Four ornamental wheels, which don't turn, fill the ends of a toy robot's false tracks. That makes 800,000 a year.
- Each lies on a flat ABS wall 1.5 mm thick, in a recess 2.8 mm deep. The recess's rim curves round the wheel's centre at a radius of 10.65 mm.
- The wall has two through holes of 2.45 mm, 4.2 mm above and below the centre.
- It should read as a spoked road wheel from across a room.
- A child may pull at it with 90 N, and it must not come off, because it would be a small part.
- Dry indoor use.

The wheel must never turn or come off, so it is a plain ABS moulding for bonding to the ABS wall. It is 20.6 mm across, which leaves 0.35 mm to the recess's rim.

The back is flat and whole. Its 320 mm2 of bond carry 90 N at about 0.3 MPa. Two pegs of 2.4 mm fit the wall's holes and fix the wheel's angle. They are 2.2 mm long and so come through the wall.

The look comes from relief that draws straight off the front: a rim 3 mm high, five pockets between the spokes, a raised hub and 12 small rivet heads. The pockets stop 0.9 mm above the back, so the bond face stays closed. The web is 1.8 mm thick.

CAD program (build123d, mm):

```python
"""Dummy wheel."""

import functools
from math import asin, cos, radians, sin
from build123d import *

LEAD_IN = 0.3
POD_OUT = 62
POD_SIDE = 59.2
IDLER_D = 20.6
SPOKES = 5
RIM_RIVETS = 12
TRIM_PEG_D, TRIM_PEG_L, IDLER_PEG_Y = 2.4, 2.2, 4.2


def polar(r, angle, at=(0, 0)):
    return at[0] + r * cos(radians(angle)), at[1] + r * sin(radians(angle))


def polygon(points, plane=Plane.XY):
    with BuildSketch(plane) as sketch:
        Polygon(*points, align=None)
    return sketch.sketch


def half_section(rows):
    """Rows (r, z), to be revolved about z."""
    return polygon(rows, Plane.XZ)


def spoke_windows(r0, r1, span, z, at=(0, 0)):
    with BuildSketch(Plane(origin=(*at, z))) as sketch:
        with PolarLocations(0, SPOKES, 90):
            Polygon((0, 0), polar(2 * r1, -span / 2), polar(2 * r1, span / 2), align=None)
        Circle(r1, mode=Mode.INTERSECT)
        Circle(r0, mode=Mode.SUBTRACT)
    return sketch.sketch


def turned(rows, x=0, y=0):
    """A body of revolution about z through rows (r, z)."""
    return Solid.revolve(half_section(rows).face(), 360, Axis.Z).moved(Pos(x, y))


def dome(x, y, z, d, rise, foot=0.3):
    """A rivet head standing on z."""
    r = (d * d / 4 + rise * rise) / (2 * rise)
    half = asin(d / 2 / r) / 2
    arc = Edge.make_three_point_arc((d / 2, 0, 0), (r * sin(half), 0, rise - r + r * cos(half)), (0, 0, rise))
    rest = Wire.make_polygon([(0, 0, rise), (0, 0, -foot), (d / 2, 0, -foot), (d / 2, 0, 0)], close=False)
    return Solid.revolve(Face(Wire([arc, *rest.edges()])), 360, Axis.Z).moved(Pos(x, y, z))


def trim_peg():
    r = TRIM_PEG_D / 2
    return turned([(0, 0.3), (r, 0.3), (r, LEAD_IN - TRIM_PEG_L), (r - LEAD_IN, -TRIM_PEG_L), (0, -TRIM_PEG_L)])


def rim(d, top):
    """The start of a trim wheel's half section: its back, its tread and the broken edge."""
    return [(0, 0), (d / 2, 0), (d / 2 - 0.05, top - 0.3), (d / 2 - 0.3, top)]


@functools.cache
def make_dummy_wheel():
    r, top, web = IDLER_D / 2, POD_OUT - POD_SIDE + 0.2, 1.8
    with BuildPart() as wheel:
        revolve(half_section([*rim(IDLER_D, top), (r - 1.3, top), (r - 1.8, web), (2.5, web), (2.4, web + 0.4), (2, web + 0.7), (0, web + 0.8)]), Axis.Z)
        extrude(spoke_windows(5.3, 7.3, 48, top), amount=0.9 - top, mode=Mode.SUBTRACT)
        with PolarLocations(r - 0.8, RIM_RIVETS):
            add(dome(0, 0, top, 0.9, 0.35))
        with GridLocations(0, 2 * IDLER_PEG_Y, 1, 2):
            add(trim_peg())
    return wheel.part


result = make_dummy_wheel()
```
